We need the part that closes the underside of a welded steel pedestal, which carries an overhanging robot beam. 400 a year.

Datum: the foot's underside is z = 0, and x runs toward the overhang. Two side plates stand with their inner faces 134 mm apart. Their lower edge climbs from x 422, z 87 to x 1,090, z 276, and your part must stay inside it. The foot plate's top is at z 12 and ends at x 412; its last bolts, M12, stand at x 392 and are tightened from above. The deck's underside is at z 290. M10 cap screws with 16 mm heads go up through it at x 480, 760 and 1,050, 35 mm either side of the middle, after welding and painting.

The overhang brings about 400 N m of twist down to the foot. The pedestal stands in a warm, slightly oily hall.

The twist wants a closed box, so the plate has to run from the foot up under the overhang and be welded to both sides. I cut it from 6 mm S235, which welds to the rest, and bend it once. The box encloses about 140 × 190 mm near the foot, so 400 N m gives 400,000 / (2 × 26,600 × 6) = 1.3 MPa.

The upright part stands on the foot with its outer face at x 368, which leaves 24 mm to the M12 bolts' centres for a socket. From z 86 the plate climbs at 16°, nearly parallel to the sides' edge and about 15 mm inside it, so a fillet weld has a ledge to lie on. The bend has an 8 mm inner radius.

Four 36 mm holes, square to the slope, sit under the deck screws at x 480 and 760, and let screw and key through. The plate ends at x 990, so the screws at 1,050 are reached past its end.

The part in build123d (millimetres):

```python
"""Belly."""

import math
from build123d import *

X, Y, Z = Vector(1, 0, 0), Vector(0, 1, 0), Vector(0, 0, 1)
CUT = Mode.SUBTRACT


def grid(first, second):
    return [(u, v) for u in first for v in second]


def both(size, middle=0):
    return (middle - size, middle + size)


BEAM_W = 150
HALF = BEAM_W / 2
FOOT_T = 12
SIDE_T = 8
INSIDE = both(HALF - SIDE_T)
BEAM_BOLTS = grid((84, 480, 760, 1050), both(35))
WEB_T = 6
BELLY_LINE, BELLY_SLOPE, BELLY_END, BOLT_WAY_D = (368, 86), 16, 990, 36


def facing(at, way, x_way=None):
    """A place whose z points along way."""
    way = Vector(way)
    return Location(Plane(Vector(at), x_way or (Y if abs(way.X) > 0.9 else X), way))


def outline(corners):
    """A sketch through corners (u, v), or (u, v, radius) where they are rounded."""
    if sum(a[0] * b[1] - b[0] * a[1] for a, b in zip(corners, [*corners[1:], corners[0]])) < 0:
        corners = corners[::-1]
    with BuildSketch() as sketch:
        Polygon(*[corner[:2] for corner in corners], align=None)
        for corner in corners:
            if len(corner) > 2 and corner[2]:
                fillet(sketch.vertices().sort_by_distance(corner[:2])[0], corner[2])
    return sketch.sketch


def prism(axis, shape, span, mode=Mode.ADD):
    """Extrudes corners or a sketch along an axis, over span."""
    plane = Plane.YZ.offset(span[0]) if axis.X else Plane.XZ.offset(-span[0]) if axis.Y else Plane.XY.offset(span[0])
    extrude(plane * (outline(shape) if isinstance(shape, list) else shape), amount=span[1] - span[0], dir=axis, mode=mode)


def folded(line, thick, radius=None):
    """The section of a bent sheet: its metal lies to the left of the line."""
    radius, ways = radius or thick, [(Vector(b) - Vector(a)).normalized() for a, b in zip(line, line[1:])]
    near, far = [], []
    for point, before, after in zip(line, [ways[0], *ways], [*ways, ways[-1]]):
        turn, out = before.cross(after).Z, Vector(point) + Z.cross(before + after) * (thick / (1 + before.dot(after)))
        near.append((*point, 0 if abs(turn) < 1e-6 else radius + thick * (turn > 0)))
        far.append((out.X, out.Y, 0 if abs(turn) < 1e-6 else radius + thick * (turn < 0)))
    return near + far[::-1]


slope = math.tan(math.radians(BELLY_SLOPE))
x, z = BELLY_LINE
with BuildPart() as belly:
    prism(Y, folded([(x, FOOT_T), (x, z), (BELLY_END, z + (BELLY_END - x) * slope)], WEB_T, 8), INSIDE)
    ways = [Vector(u, v, z + (u - x) * slope + WEB_T / 2) for u, v in BEAM_BOLTS if x < u < BELLY_END]  # for the key to the beam's bolts
    with Locations(*[facing(at, (-slope, 0, 1), Y) for at in ways]):
        Cylinder(BOLT_WAY_D / 2, 3 * WEB_T, mode=CUT)

result = belly.part
```
